Each of the two table axes of a screwdriving robot needs a base that carries its guide rail, belt motor, idler, home switch and end stop as one unit built on the bench; 400 are needed a year. Sizes are across from the rail's centre line and back from a line 12 mm ahead of the rail: the rail is 20 wide and 480 long with M5 screws at 60 pitch, the motor is a NEMA 23 hanging below at 39 across and 530 back, and the idler turns at 39 across and 39.5 back, its block held by M4 screws at 26.5 and 51.5 across and 24 back. Below stand three posts at 57, 297 and 477 with M6 threads at -40 and 60 across, the outer two also with a 6 mm dowel at -25, and blocks 25 deep stand on top, centred at -8.5 and 578, with M5 threads at -30 and 30 across, 4 ahead of their middle. The end stop takes M4 screws at -10 and 10 across and 504 back, the home switch M3 screws at 40.6 across, 81.5 and 100.5 back. The guide blocks' centres run from 57.5 to 444.5 back, under 125 N of table and work and 40 N of screwdriving thrust.

Straightness under the rail is what this part is for. I saw it from aluminium flat bar, face both sides, and make the rail's seat and all holes in one set-up, so that motor, idler and rail stay square to each other.

It is 120 x 611.5 x 8 mm. The blocks always stay between the outer posts, so the longest loaded span is 240 mm. Bed and steel rail together bend there by about 165 x 240³ / (48 x 1.66 x 10⁹) = 0.03 mm. That is small for screwdriving, so 8 mm is enough.

Three 4 mm pins beside the rail set its line, because screws alone leave play. The motor's pilot sits in a 38.15 mm bore. The motor comes from below, so the bore's 0.5 mm lead-in is on its lower edge: on the rail's side it would leave the 38.1 mm pilot a sharp edge to enter, with only 0.05 mm of play. It leaves 1.1 of the pilot's 1.6 mm in the full bore. A double-angle cutter makes it from above, through the bore, in the same set-up. Dowel holes of 6 mm at the outer posts keep the whole unit in place.

The part in OpenSCAD (millimetres):

```openscad
/* Y bed. */

$fn = 96;
eps = 0.01;

function pair(apart, middle = 0) = [middle - apart / 2, middle + apart / 2];
function row(count, pitch, middle = 0) = [for (k = [0 : count - 1]) middle + (k - (count - 1) / 2) * pitch];
function grid(firsts, seconds) = [for (a = firsts, b = seconds) [a, b]];
function shifted(spots, a, b) = [for (s = spots) s + [a, b]];

CLEARANCE_5 = 5.5;
CLEARANCE_6 = 6.6;
COLUMN_DOWEL = 6;
DATUM_PIN = 4;  // ISO 2338; rails and guide blocks are pushed against a row of them
DATUM_IN = 5;
LEAD_IN = 0.5;
SKIN = 1.5;
COVER = 1.2;
Y_STROKE = 310;
REAR = 592;
SEAT_T = 8;
MOTOR_HOLES = grid(pair(47.14), pair(47.14));
PILOT_BORE = 38.15;
CLAMP_BACK = 1;
FLAG_AT = [35, CLAMP_BACK + COVER / 2];
SWITCH_HOLES = grid(pair(19), [0]);
IDLER_SCREWS = grid([15.5], pair(25));
BUFFER_L = 12;
STOP_BLOCK = [22, 30, 31];
STOP_SCREWS = grid([5], pair(20));

// EGH20CA
GUIDE_20_RAIL = 20;
GUIDE_20_PITCH = 60;
GUIDE_20_SCREW = 5;

function rail_holes(pitch, ends) =
    row(floor((ends[1] - ends[0] - pitch / 2) / pitch) + 1, pitch, (ends[0] + ends[1]) / 2);

// How far a datum pin stands from the middle of what it locates.
function beside(width) = (width + DATUM_PIN) / 2;

Y_HOME = 55;
Y_BED_X = [-50, 70];
Y_BED_Y = [-21, REAR - SKIN];
Y_POSTS = [57, 297, 477];
Y_POST_SCREWS = [-40, 60];
Y_POST_DOWELS = grid([-25], [Y_POSTS[0], Y_POSTS[2]]);
Y_RAIL = [12, 492];
Y_BELT_X = 39;
Y_IDLER = 39.5;
Y_MOTOR = 530;
Y_CLAMP = 30;
Y_RAIL_PINS = grid([-beside(GUIDE_20_RAIL)], row(3, 210, (Y_RAIL[0] + Y_RAIL[1]) / 2));
Y_CARRIAGE = [80, 160];
CARRIAGE_BEHIND = 41;
Y_SWITCH = Y_HOME + CARRIAGE_BEHIND + Y_CLAMP - FLAG_AT[0];
Y_STOP = Y_HOME + CARRIAGE_BEHIND + Y_STROKE + Y_CARRIAGE[1] / 2 + BUFFER_L + STOP_BLOCK[0] / 2;
END_BLOCK_T = 25;
END_BLOCKS = [Y_BED_Y[0] + END_BLOCK_T / 2, Y_BED_Y[1] - END_BLOCK_T / 2];
END_FOOT_SCREWS = grid(pair(60), [-4]);

// Spots of a belt axis's frame in a Y axis's, where the belt's x points to the front.
function swapped(spots) = [for (s = spots) [s[1], -s[0]]];

// Holes down from the top face.
module bore(spots, d, depth) {
    for (s = spots)
        translate([s[0], s[1], -depth])
            cylinder(d = d, h = depth + eps);
}

module through(spots, d) {
    bore(spots, d, SEAT_T + eps);
}

// The motor's pilot enters from below.
module pilot() {
    through([[Y_BELT_X, Y_MOTOR]], PILOT_BORE);
    translate([Y_BELT_X, Y_MOTOR, -SEAT_T - eps])
        cylinder(r1 = PILOT_BORE / 2 + LEAD_IN + eps, r2 = PILOT_BORE / 2, h = LEAD_IN + eps);
}

m4 = concat(
    shifted(MOTOR_HOLES, Y_BELT_X, Y_MOTOR),
    shifted(swapped(IDLER_SCREWS), Y_BELT_X, Y_IDLER),
    shifted(swapped(STOP_SCREWS), 0, Y_STOP)
);

difference() {
    translate([Y_BED_X[0], Y_BED_Y[0], -SEAT_T])
        cube([Y_BED_X[1] - Y_BED_X[0], Y_BED_Y[1] - Y_BED_Y[0], SEAT_T]);

    pilot();

    // Threads at their major diameter
    through(grid([0], rail_holes(GUIDE_20_PITCH, Y_RAIL)), GUIDE_20_SCREW);
    through(m4, 4);
    through(shifted(swapped(SWITCH_HOLES), Y_BELT_X + FLAG_AT[1], Y_SWITCH), 3);

    // Pins and dowels
    bore(Y_RAIL_PINS, DATUM_PIN, DATUM_IN);
    through(Y_POST_DOWELS, COLUMN_DOWEL);

    // Clearance holes
    through(grid(Y_POST_SCREWS, Y_POSTS), CLEARANCE_6);
    for (y = END_BLOCKS)
        through(shifted(END_FOOT_SCREWS, 0, y), CLEARANCE_5);
}
```
